Covers are wanted for both flanks of a robot's forearm, over the wrist's belts: two per robot, 600 a year. Datum: bend axis at the forearm's middle plane; x toward the elbow, z up, y outward, mm.

The cover seats at y=44 on a rim whose outline runs on the tangents round these circles: radius 42 at (0, 0), 30 at (66, ±17) and 7 at (139, ±40). M3 threads are at (14, ±37) and (133, ±41).

Under it, pulleys of Ø22 at x=0 and x=78 have screw ends reaching y=56.5. Four screw heads at x=65 and 91, z=±27, reach y=51. An earth screw at (137.5, -26.5) reaches y=46. The opposite flank has the same rim and threads, and its parts stand lower: pulleys at x=0 and x=120 have screw ends reaching y=52, and four screw heads at x=107 and 133, z=±27, reach y=46.3. On both flanks the forearm's round drum, Ø104, begins at x=146.5 and reaches y=52.

The forearm brushes past racks, so expect knocks, and avoid edges that catch. It comes off for belt service.

Knocks and a shaped outline speak for a thin casting, and 600 a year for sand. The material is A356, painted. The outline is symmetrical about z=0, so the same cover turned over fits the other flank and one pattern serves both. Its elbow end stops 0.5 mm short of the drum, closer than a sand casting's outline is held, so the screw holes are drilled, and their notches cut, with the cover stopped against that end, the nearer pair 13 mm from it.

The outer face stands at y=61.5 and is 3.8 mm thick. Its inside, at 57.7 mm, clears the tallest screw by 1.2 mm. Above a straight 2 mm land, the rim slopes in to a smaller flat face. Along the top, the bottom and both ends that leaves no square edge to catch on a rack, and it gives the pattern more than enough draft above the land. The elbow end stands 9.5 mm proud of the drum, where a square edge can hook a rack as the arm draws back. The two end circles of the flat face therefore stand at x=130, and this end slopes in 11 mm over 15.5 mm, or 35°, as the wrist end does. With them at x=137 it would slope in only 4 mm, or 14°, and leave a nearly square edge. Behind the slope, the hollow clears the earth screw's domed head by 0.9 mm. The hollow still clears the four screw heads on the motor's plate.

Solid bosses join the rim at the four screws. Notches cut down into them leave 3 mm under the heads, which lie below the surface and open toward the edge. Toward the hollow the bosses reach 4 mm past the notches, less 0.5 mm of draft, which leaves 3.5 mm of metal. Reaching only 2 mm past would leave 1.5 mm, too little for a sand casting that takes knocks.

The model, in FreeCAD:

```python
"""Side cover."""

import math
import FreeCAD as App
import Part
from FreeCAD import Vector

POCKET_DRAFT = 2  # degrees on cast faces
COVER_LAND = 2
FORK_RIM = 44
FORK_OUTER = 61.5
FORK = [(0, 0, 42), (66, -17, 30), (139, -40, 7), (139, 40, 7), (66, 17, 30)]  # x, z and radius round its side
SIDE_FACE = [(-4, 0, 27), (66, -12, 20), (130, -28, 5), (130, 28, 5), (66, 12, 20)]  # flat of the side covers; both ends slope in by 11
SIDE_WALL, SIDE_GRIP = 3.8, 3
SIDE_SCREWS = [(14, 37), (14, -37), (133, 41), (133, -41)]
DECK_X = 70
Y = Vector(0, 1, 0)
CLEAR = {3: 3.4}


def slope(length, angle):
    return length * math.tan(math.radians(angle))


def on_y(y, points):
    return [Vector(x, y, z) for x, z in points]


def wrap(circles, y, inset=0):
    """The outline at y that runs anticlockwise round circles (x, z, r) on their tangents."""
    circles = [(Vector(x, y, z), r - inset) for x, z, r in circles]
    normals, edges = [], []
    for (a, ra), (b, rb) in zip(circles, circles[1:] + circles[:1]):
        heading = math.atan2(b.z - a.z, b.x - a.x) + math.asin((ra - rb) / (b - a).Length)
        normals.append(Vector(math.sin(heading), 0, -math.cos(heading)))
    for k, (centre, r) in enumerate(circles):
        before, after, (following, r_next) = normals[k - 1], normals[k], circles[(k + 1) % len(circles)]
        middle = (before + after).normalize()
        edges.append(Part.Arc(centre + before * r, centre + middle * r, centre + after * r).toShape())
        edges.append(Part.LineSegment(centre + after * r, following + after * r_next).toShape())
    return Part.Wire(edges)


def oblong(x0, z0, x1, z1, r):
    """The corner circles of a rounded rectangle."""
    return [(x0 + r, z0 + r, r), (x1 - r, z0 + r, r), (x1 - r, z1 - r, r), (x0 + r, z1 - r, r)]


def slab(circles, y0, y1):
    """Extrudes a side view from y0 to y1."""
    return Part.Face(wrap(circles, y0)).extrude(Y * (y1 - y0))


def side_cover_casting():
    """The side cover on the flank at -y, so that outward is -y here; x and z are the brief's."""
    room = Part.makeLoft([wrap(FORK, -FORK_RIM, 3.5), wrap(SIDE_FACE, SIDE_WALL - FORK_OUTER, 2.5)], True, True)
    for x, z in SIDE_SCREWS:  # bosses, 4 past the notches
        boss = oblong(x - 7.5, z - 7.5 - 9 * (z < 0), x + 7.5 + 12 * (x > DECK_X), z + 7.5 + 9 * (z > 0), 5)
        inset = slope(FORK_OUTER - FORK_RIM, POCKET_DRAFT)
        room = room.cut(Part.makeLoft([wrap(boss, -FORK_OUTER), wrap(boss, -FORK_RIM, inset)], True, True))
    land = slab(FORK, -FORK_RIM, -FORK_RIM - COVER_LAND)
    dome = Part.makeLoft([wrap(FORK, -FORK_RIM - COVER_LAND), wrap(SIDE_FACE, -FORK_OUTER)], True, True)
    return land.fuse(dome).removeSplitter().cut(room)


SIDE_NOTCHES = [oblong(x - 3.5, z - 3.5 - 12 * (z < 0), x + 3.5, z + 3.5 + 12 * (z > 0), 3.3) for x, z in SIDE_SCREWS]

cover = side_cover_casting()
for notch in SIDE_NOTCHES:
    cover = cover.cut(slab(notch, -FORK_OUTER, -FORK_RIM - SIDE_GRIP))
for p in on_y(-FORK_RIM, SIDE_SCREWS):  # cut like the notches, with the cover stopped against its elbow end
    cover = cover.cut(Part.makeCylinder(CLEAR[3] / 2, SIDE_GRIP, p, -Y))

result = cover.removeSplitter()
Part.show(result)
```
